One pedal locks all four castors of a medical cart. On each side, this piece carries the pedal's movement from a lever at the rear castor to an equal lever at the front one.

- The levers are 28 mm long and swing 18° to either side of upright. Their pivots are 951 mm apart.
- Locking a front castor takes 8 N m at its lever, and locking pushes this piece.
- Each end takes a bought male rod end: M6 right-hand stud, 22 mm of thread, 36 mm from ball centre to stud end, with a jam nut 5.2 mm high.
- The length must be adjustable, so that front and rear castors lock together.
- Near the floor, wet-mopped daily. 80 a year.

The push is 8 / (0.028 x cos 18°) = 300 N, and over 951 mm the danger is buckling. A 6 mm rod would buckle at about 146 N. Hexagon bar of 11 mm across flats holds about 2,000 N, and a spanner can grip it anywhere while the jam nuts are tightened.

The bar is sawn to 905 mm and tapped M6 at both ends. That length leaves 13 mm of each stud in the bar at the nominal setting. The threads are 20 mm deep, so a rod end can also go further in. Half a turn moves it 0.5 mm, or one degree at the lever.

C45 is zinc plated against mop water. The rod stays straight, because any bend would add bending to the push.

The part in CadQuery (millimetres):

```python
"""Tie rod."""

import math
import cadquery as cq

PITCH = {3: 0.5, 4: 0.7, 5: 0.8, 6: 1, 8: 1.25, 10: 1.5, 12: 1.75}  # ISO metric coarse


def tap(body, face, thread, depth):
    """A blind thread: the tap drill goes two pitches further."""
    return (
        body.faces(face).workplane().hole(thread, depth)
        .faces(face).workplane()
        .hole(round(thread - PITCH[thread], 1), depth + 2 * PITCH[thread])
    )


REAR_CASTOR = (240, 236)
FRONT_CASTOR = (-705, 343)
LEG_SPAN = math.dist(FRONT_CASTOR, REAR_CASTOR)
BRAKE_HEX = 11
ROD_END_TH = 6  # thread
ROD_END_H = 36  # ball's centre to the end of the stud
TIE_ENTRY = 13
TIE_THREAD = 20
TIE_L = LEG_SPAN - 2 * (ROD_END_H - TIE_ENTRY)


def make_tie_rod():
    """A straight hexagon bar along z, its middle on the origin, with a blind thread in each end."""
    bar = (
        cq.Workplane("XY")
        .polygon(6, BRAKE_HEX / math.cos(math.pi / 6))
        .extrude(TIE_L / 2, both=True)
    )
    for end in (">Z", "<Z"):
        bar = tap(bar, end, ROD_END_TH, TIE_THREAD)
    return bar


result = make_tie_rod()
```
